Two of these walls, above and below, close the long sides of a toy accordion's bellows, so 200,000 are needed a year. Each is glued between two flat end faces that stand 41 mm apart when shut and move 150 mm further apart in play. Measured from the wall's middle, the straight side runs 77 mm each way before the rounded corners begin. There, soft leather 0.4 mm thick is glued over the wall. It reaches 11 mm in from each end, needs a lap of at least 6 mm, and must have slack at the inner folds. Over those 11 mm both end faces are recessed by 0.4 mm, which takes the leather on the first and last leaves. The folds may be 12 mm deep. Inside pressure is 1 kPa in play and 3.2 kPa in a yank. It lives indoors and should not spring back.

Card faced with cloth does this cheaply: the card keeps the leaves flat against the air, and the cloth is the hinge when the card tires at its creases. It is die cut and pleated.

With 0.5 mm card and a 1.5 mm step from leaf to leaf, 28 leaves make 27 x 1.5 + 0.5 = 41 mm, exactly the closed space. That is 14 folds. Fully open, each spans (150 + 41) / 14 = 13.6 mm, while its two leaves could span about 24 mm, so the card is never pulled flat.

The wall is 154 mm long at the outer folds. Toward the inner folds each end is mitred back by 5 mm. That frees 5 mm of leather to flex there and still leaves a 6 mm lap for the glue.

The model, in CadQuery:

```python
"""Long bellows wall."""

import cadquery as cq

WIDTH = 180
CORNER_R = 13
WALL = 2
FOLDS = 14
FOLD_DEPTH = 12
CARD_T = 0.5
GUSSET_SLACK = 5
BASS_Y = WALL + (6 * FOLDS - 2) * CARD_T
LONG_WALL = WIDTH - 2 * CORNER_R


def pleats():
    """Section of the closed folds, up one face of the card and back down the other."""
    root, tip = 2 * CARD_T, FOLD_DEPTH - 2 * CARD_T
    pitch = 6 * CARD_T
    top = FOLDS * pitch - 2 * CARD_T

    section = cq.Workplane("XZ").moveTo(0, 0)
    for k in range(FOLDS):
        z = k * pitch
        if k > 0:
            section = section.lineTo(root, z - 2 * CARD_T).threePointArc((root - CARD_T, z - CARD_T), (root, z))
        section = section.lineTo(tip, z).threePointArc(
            (tip + 2 * CARD_T, z + 2 * CARD_T), (tip, z + 4 * CARD_T)
        )
    section = section.lineTo(0, top).lineTo(0, top - CARD_T)
    for k in reversed(range(FOLDS)):
        z = k * pitch
        section = section.lineTo(tip, z + 3 * CARD_T).threePointArc(
            (tip + CARD_T, z + 2 * CARD_T), (tip, z + CARD_T)
        )
        if k > 0:
            section = section.lineTo(root, z + CARD_T).threePointArc(
                (root - 2 * CARD_T, z - CARD_T), (root, z - 3 * CARD_T)
            )
    return section.lineTo(0, CARD_T).close()


length = LONG_WALL

inner, outer = length / 2 - GUSSET_SLACK, length / 2
side = [(-WALL, inner), (2 * CARD_T, inner), (FOLD_DEPTH - 2 * CARD_T, outer), (FOLD_DEPTH + WALL, outer)]
outline = (
    cq.Workplane("XY")
    .polyline([(x, -y) for x, y in side] + side[::-1])
    .close()
    .extrude(BASS_Y, both=True)
)

result = pleats().extrude((length + WALL) / 2, both=True).intersect(outline)
```
